The rotating shell of a helicopter's direct-drive motor carries the magnets round the stator and turns the mast: 14 N m, 20 N m peak, at 1,200 rpm. Heights count from the mast's collar. The mast is 15 mm across, with a 5 × 5 × 14 mm key centred at 7.5; at 15 the inner ring of a bearing (15 mm bore, 19.2 mm over the ring) takes up to 390 N of lift from the collar through this part. The magnet ring, with its own steel back, is 92 mm across and reaches from −36.5 to −2; it runs 0.6 mm off the stator, whose coils end at −1.5 within a radius of 37.5. Fixed arms below reach up to −38, the motor's plug between two of them reaches up to −37.5 under the rim, and walls stand 53 mm from the axis. A fan, held by four M2.5 screws on an 83 mm circle, sits on top and draws cooling air up through the stator. 150 a year.

With an air gap of 0.6 mm, the magnet seat must run true to the bore. So I turn both in one chucking, from 6061-T6; the magnets bring their own steel, and the bell can be light.

The rim is 95 mm across and 1.5 mm thick round the magnets. A 3 mm web joins it to the hub. The web's underside lies at the collar's height, 1.5 mm over the coils, and thickens to 5 mm outside them, where the fan's screws need thread. Eight 16 mm holes let the air through, with 3 mm of metal between neighbours.

The hub is 15 mm long, so it fills the space from collar to bearing and passes the lift on. Its top narrows to 19 mm and touches the inner ring only. The keyway is broached right through. At 20 N m the key presses with 2.7 kN on 9 × 2 mm, about 150 MPa, which the alloy bears. Two fine grooves run round the outside.

CAD program (FreeCAD, mm):

```python
"""Motor bell. Heights count from the floor under the helicopter; the mast's collar lies at 250."""

import math
import FreeCAD as App
import Part
from FreeCAD import Vector

MOTOR_D = 95
BELL_Z = 213.5
FAN_Z = 253
BELL_SEAMS, SEAM_W, SEAM_DEPTH = (218, 249), 0.6, 0.3
MAGNET_D = 92
FAN_SCREW_R = 41.5
JOURNAL_D = 15
COLLAR_TOP = 250
KEY_W = 5
BRIDGE_Z = 265


def sin(degrees):
    return math.sin(math.radians(degrees))


def cos(degrees):
    return math.cos(math.radians(degrees))


def around(radius, count, start=0):
    return [(radius * cos(start + 360 * k / count), radius * sin(start + 360 * k / count)) for k in range(count)]


def turned(profile):
    """Revolves a profile of (radius, height) about z."""
    points = [Vector(r, 0, z) for r, z in profile]
    face = Part.Face(Part.makePolygon(points + points[:1]))
    return face.revolve(Vector(0, 0, 0), Vector(0, 0, 1), 360)


def ring(bore, d, start, end):
    outer = Part.makeCylinder(d / 2, end - start, Vector(0, 0, start))
    return outer.cut(Part.makeCylinder(bore / 2, end - start, Vector(0, 0, start)))


def bore(points, z, d, depth):
    """Cylinders that cut holes down from height z."""
    return [Part.makeCylinder(d / 2, depth, Vector(x, y, z - depth)) for x, y in points]


BELL_PROFILE = [(MAGNET_D / 2 + 0.42, BELL_Z), (MOTOR_D / 2 - 0.5, BELL_Z), (MOTOR_D / 2, BELL_Z + 0.5), (MOTOR_D / 2, FAN_Z), (13, FAN_Z), (13, BRIDGE_Z - 3), (9.5, BRIDGE_Z - 3), (9.5, BRIDGE_Z),
                (JOURNAL_D / 2, BRIDGE_Z), (JOURNAL_D / 2, COLLAR_TOP + 0.4), (JOURNAL_D / 2 + 0.4, COLLAR_TOP), (38, COLLAR_TOP), (38, COLLAR_TOP - 2), (MAGNET_D / 2 + 0.02, COLLAR_TOP - 2), (MAGNET_D / 2 + 0.02, BELL_Z + 0.4)]

bell = turned(BELL_PROFILE)
for z in BELL_SEAMS:
    bell = bell.cut(ring(MOTOR_D - 2 * SEAM_DEPTH, MOTOR_D + 2, z, z + SEAM_W))
bell = bell.cut(bore(around(25, 8, 22.5), FAN_Z, 16, 3))
bell = bell.cut(bore(around(FAN_SCREW_R, 4), FAN_Z, 2.5, 5))
bell = bell.cut(Part.makeBox(JOURNAL_D / 2 + 2.3, KEY_W, BRIDGE_Z - COLLAR_TOP, Vector(0, -KEY_W / 2, COLLAR_TOP)))

result = bell.removeSplitter()
Part.show(result)
```
